Each boom of a cargo drone ends in a lift motor facing the ground. This is one half of the split cover round that end. The datum is where the rotor's axis crosses the boom's axis.

- The motor is 82 mm across and stands from 17 to 61 mm below the datum, with the propeller under it. Keep the cover above 55 mm.
- A controller sits inside, above the motor's base. Motor leads loop out to about 75 mm beyond the datum, away from the wing.
- The boom is a 70 mm tube, starting 58 mm toward the wing.
- A cross-tapped M4 hole in the boom's side, 78 mm toward the wing, is the only fixing for this half.
- Cooling air must pass and rain must run out.
- The cover comes off for service.
- 240 are needed a year.

The shape swells round the motor and closes down onto a round tube. A mould for each half would not pay, so I print it in PA12 with a 1.6 mm wall.

It tapers to a closed tip 161 mm out, past the leads. At the other end, 108 mm toward the wing, it hugs the boom to about 0.5 mm. That matters because there is only one screw: the close wrap keeps the half from swinging round it. The screw passes a 14 mm boss that rests on the tube, with 3.5 mm of material under the head.

From 20 mm below the datum the side is cut away, which leaves the motor in the open air. An 89 mm bore keeps the ends of the opening at least 3.5 mm clear of it. Six 4 mm slots beyond the motor face the ground, so they let air through and drain the pod. Each runs across the split, half in this piece.

The model, in CadQuery:

```python
"""End pod b. The origin is the brief's datum. Z points down, to the propeller, and Y toward the wing: what is called upper here faces the ground."""

import math
import cadquery as cq

LEAN = 0.02  # draft of a skin at its parting
PRINT_WALL = 1.6
CLEAR = {3: 3.4, 4: 4.5, 5: 5.5, 6: 6.6, 8: 9}  # clearance holes
X, Z = cq.Vector(1, 0, 0), cq.Vector(0, 0, 1)
HULL_X = 202
HATCH_Z = 590
BOOM_D = 70
MOUNT_DECK = 17
POD_SCREW = 78
END_POD = ((-161, 5, -2, 8, 4.5, 4.5, 2, 2), (-154, 15, -11, 17, 13.5, 13.5, 2, 2), (-125, 33, -26, 33, 29, 29, 2, 2), (-75, 48, -35, 48, 44, 38, 2.1, 2.1), (-35, 53, -37.5, 53, 50, 40, 2.2, 2.2), (20, 53, -37.5, 51, 48, 40, 2.2, 2.2), (62, 45, -37.3, 42, 41, 37.8, 2.1, 2.1), (92, 38.5, -37.3, 38, 37.5, 37.3, 2, 2), (108, 37, -37.1, 37.1, 36.9, 36.9, 2, 2))
POD_SEAT = 38.5  # under the heads of its screws
LIFT_D = 82


def between(rows, y):
    """The row at y, on curves that pass through the given rows and never overshoot them."""
    rates = [[(v - u) / (b[0] - a[0]) for u, v in zip(a[1:], b[1:])] for a, b in zip(rows, rows[1:])]
    slopes = [rates[0], *([2 * p * q / (p + q) if p * q > 0 else 0 for p, q in zip(a, b)] for a, b in zip(rates, rates[1:])), rates[-1]]
    k = min(max(sum(r[0] <= y for r in rows) - 1, 0), len(rows) - 2)
    h = rows[k + 1][0] - rows[k][0]
    t = (y - rows[k][0]) / h
    return [(1 + 2 * t) * (1 - t) ** 2 * a + t * (1 - t) ** 2 * h * p + t * t * (3 - 2 * t) * b + t * t * (t - 1) * h * q for a, b, p, q in zip(rows[k][1:], rows[k + 1][1:], slopes[k], slopes[k + 1])]


def row_at(rows, y):
    """A body's row at y, with the height of its flat side in place of the lower shoulder."""
    return between([(*r[:5], r[3] - r[2] - r[4] - r[5], *r[6:]) for r in rows], y)


def shoulder_point(rows, y, up, t):
    """A point of the upper (1) or lower (-1) shoulder, from the centre line (t = 0) to the flat side (t = 1)."""
    w, belly, crown, upper, side, full_upper, full_lower = row_at(rows, y)
    tip, h, n = (crown, upper, full_upper) if up > 0 else (belly, crown - belly - upper - side, full_lower)
    s, c = math.sin(t * math.pi / 2), abs(math.cos(t * math.pi / 2))
    r = (s**n + c**n) ** (-1 / n)
    return cq.Vector(w * r * s, y, tip - up * (h - (h - LEAN * w * r * s) * r * c))


def shoulder_inside(rows, y, up, t, wall):
    """The same point, a wall's thickness under the surface."""
    run = shoulder_point(rows, y, up, min(t + 0.001, 1)) - shoulder_point(rows, y, up, max(t - 0.001, 0))
    normal = Z * up if t == 0 else X if t == 1 else cq.Vector(-run.z, 0, run.x).normalized() * up
    flare = (shoulder_point(rows, y + 0.5, up, t) - shoulder_point(rows, y - 0.5, up, t)).dot(normal)
    return shoulder_point(rows, y, up, t) - normal * (wall * math.hypot(1, flare))


def half_outline(rows, y, wall, side, lean, steps=10):
    """Upper shoulder, flat side and lower shoulder at y. lean: a draft of the sides, 0 in this part."""
    shoulders = []
    for up in (1, -1):
        points = [cq.Vector(side * p.x * (1 - lean * (p.z - HATCH_Z) / HULL_X), p.y, p.z) for p in (shoulder_inside(rows, y, up, k / steps, wall) for k in range(steps + 1))]
        ways = [cq.Vector(side, 0, -up * LEAN) * ((points[1] - points[0]).Length * up), cq.Vector(side * lean, 0, -1) * (points[-1] - points[-2]).Length]
        shoulders.append(cq.Edge.makeSpline(points[::up], tangents=ways[::up], parameters=list(range(steps + 1)), scale=False))
    return shoulders[0], cq.Edge.makeLine(shoulders[0].endPoint(), shoulders[1].startPoint()), shoulders[1]


def stations(rows):
    return [a[0] + (b[0] - a[0]) * k / 3 for a, b in zip(rows, rows[1:]) for k in range(3)] + [rows[-1][0]]


def body(rows, wall=0, lean=0):
    """The solid through the rows, less a wall all round."""
    return cq.Solid.makeLoft([cq.Wire.assembleEdges([*half_outline(rows, y, wall, 1, lean), *half_outline(rows, y, wall, -1, lean)[::-1]]) for y in stations(rows)])


def half_shell(rows, wall, side=1, lean=0):
    """One half of its skin, open at both ends."""
    wires = []
    for y in stations(rows):
        outer, inner = half_outline(rows, y, 0, side, lean), half_outline(rows, y, wall, side, lean)
        wires.append(cq.Wire.assembleEdges([*outer, cq.Edge.makeLine(outer[2].endPoint(), inner[2].endPoint()), *inner[::-1], cq.Edge.makeLine(inner[0].startPoint(), outer[0].startPoint())]))
    return cq.Solid.makeLoft(wires)


END_NOTCH = ((-38, 20), (62, 20), (48, 60), (-50, 60))
rows = END_POD
side = -1
notch = END_NOTCH

part = (
    cq.Workplane("YZ", origin=(0, POD_SCREW, 0))
    .circle(14 / 2)
    .extrude(side * BOOM_D)
    .intersect(cq.Workplane(obj=body(rows, PRINT_WALL / 2)))
    .cut(cq.Workplane("XZ", origin=(0, -200, 0)).circle(BOOM_D / 2).extrude(-400))
    .union(cq.Workplane(obj=half_shell(rows, PRINT_WALL, side)))
)

nose = (
    cq.Workplane(cq.Plane(origin=(0, rows[0][0] - 0.5, 3), xDir=(0, 0, side), normal=(0, 1, 0)))
    .moveTo(4.2, 0)
    .threePointArc((0, 4.2), (-4.2, 0))
    .close()
    .extrude(3.5)
)
part = part.union(nose)

part = part.cut(cq.Workplane("YZ").polyline(notch).close().extrude(BOOM_D, both=True))
part = part.cut(cq.Workplane("XY", origin=(0, 0, MOUNT_DECK - 1)).circle((LIFT_D + 7) / 2).extrude(BOOM_D))

# the controller's grille faces the ground, and drains the pod
middle, slots = -88, 6
part = part.cut(cq.Workplane("XY", origin=(0, middle, 0)).rarray(1, 9, 1, slots).slot2D(34, 4).extrude(BOOM_D))

part = part.cut(cq.Workplane("YZ", origin=(0, POD_SCREW, 0)).circle(CLEAR[4] / 2).extrude(side * BOOM_D))
part = part.cut(cq.Workplane("YZ", origin=(side * POD_SEAT, POD_SCREW, 0)).circle(9 / 2).extrude(side * BOOM_D))

result = part
```
